An autosampler's case, 445 mm wide and 345 high, needs a front frame that ties its side walls together and leaves a bay open for hands and vial racks. From the middle of the lower front edge, the side walls' inner faces are at x = ±221, with M3 clearance holes 12 mm back at z = 50 and 295. The case holds mains parts and earths the frame through the screws in these holes, so its own coat is masked round them. The bay runs from z = 92 to 230, and from x = -187 out through the right side, where the wall is open too; hands and racks need it clear up to z = 210. Two front panels take 2.9 mm screws from behind at x = ±195, z = 35, 78, 245 and 310. A syringe drive's bracket behind the frame has M3 threads at x = -159 and -88, z = 300. A flat lead passes forward at x = 0, z = 325. Lips and bends of the case fill the corners to 22 mm from top and bottom. Yearly need: 800.

The frame is a 1.5 mm DC01 sheet, laser-cut, with a 22 mm flange bent back at each side, then powder-coated. The four M3 threads and the flanges' outer faces round them are masked, so that the screws earth the frame. The bay runs out through the right flange, so the piece is a C. A 34 mm strip at left, stiffened by its flange, joins the upper and lower halves.

Each half keeps its own piece of right flange with one M3 thread, so both are held to the side wall although the bay parts them. The sheet gives three turns of thread, enough for these light case screws.

Corner notches 22.5 mm high, which reach 24 mm from the case's top and bottom, clear its lips and bends. Ten holes of 3.8 mm let the panel and bracket screws find their places. A 36 x 10 mm window passes the lead. A small tab, 34 x 17 mm, hangs into the bay near its right end.

The part in CadQuery (millimetres):

```python
"""Sampler frame."""

import cadquery as cq

SIDES = (-1, 1)

OPEN_WIDTH, OPEN_HEIGHT = 445, 345
FRONT_SCREWS = (50, 295)
SHEET, BEND, FLANGE, INSET, CLEAR = 1.5, 1.5, 22, 12, 3.8  # an M3 screw's clearance takes up the error of a bend
BAY_LOW, BAY_HIGH, BAY_LEFT = 92, 230, -187
BAY_TAB = (140, 174, 213)
UPPER_BOSSES, LOWER_BOSSES = ([(s * 195, y) for s in SIDES for y in rows] for rows in ((245, 310), (35, 78)))
SAMPLER_STRIP_Y = 330
HOUSING_X = (-171, -76)
HOUSING_SCREWS = [(x, 300) for x in (HOUSING_X[0] + INSET, HOUSING_X[1] - INSET)]


def block(x0, x1, y0, y1, z0, z1):
    return cq.Workplane("XY", origin=(x0, y0, z0)).box(x1 - x0, y1 - y0, z1 - z0, centered=False)


def panel():
    """An upright panel with its face at y = 0 and two tapped flanges; notched corners clear the lips."""
    x, z0, z1 = OPEN_WIDTH / 2 - SHEET, SHEET, OPEN_HEIGHT - SHEET
    outside = block(-x, x, 0, FLANGE, z0, z1).edges("|Z and <Y").fillet(BEND + SHEET)
    inside = block(-x + SHEET, x - SHEET, SHEET, FLANGE, z0, z1).edges("|Z and <Y").fillet(BEND)
    notches = (
        cq.Workplane("XZ", origin=(0, 0, OPEN_HEIGHT / 2))
        .rarray(OPEN_WIDTH, OPEN_HEIGHT, 2, 2)
        .rect(16, 2 * FLANGE + 4)
        .extrude(1.5 * FLANGE, both=True)
    )
    screws = (
        cq.Workplane("YZ")
        .pushPoints([(INSET, z) for z in FRONT_SCREWS])
        .circle(3 / 2)
        .extrude(OPEN_WIDTH / 2, both=True)
    )
    return outside.cut(inside).cut(notches).cut(screws)


window = (
    cq.Workplane("XZ", origin=(0, 0, SAMPLER_STRIP_Y - 6.5))
    .rect(36, 10)
    .extrude(-8)
    .edges("|Y")
    .fillet(3)
)
holes = (
    cq.Workplane("XZ")
    .pushPoints(UPPER_BOSSES + LOWER_BOSSES + HOUSING_SCREWS)
    .circle(CLEAR / 2)
    .extrude(-8)
)

result = (
    panel()
    .cut(window)
    .cut(block(BAY_LEFT, OPEN_WIDTH, 0, FLANGE, BAY_LOW, BAY_HIGH))
    .union(block(*BAY_TAB[:2], 0, SHEET, BAY_TAB[2], BAY_HIGH))
    .cut(holes)
)
```
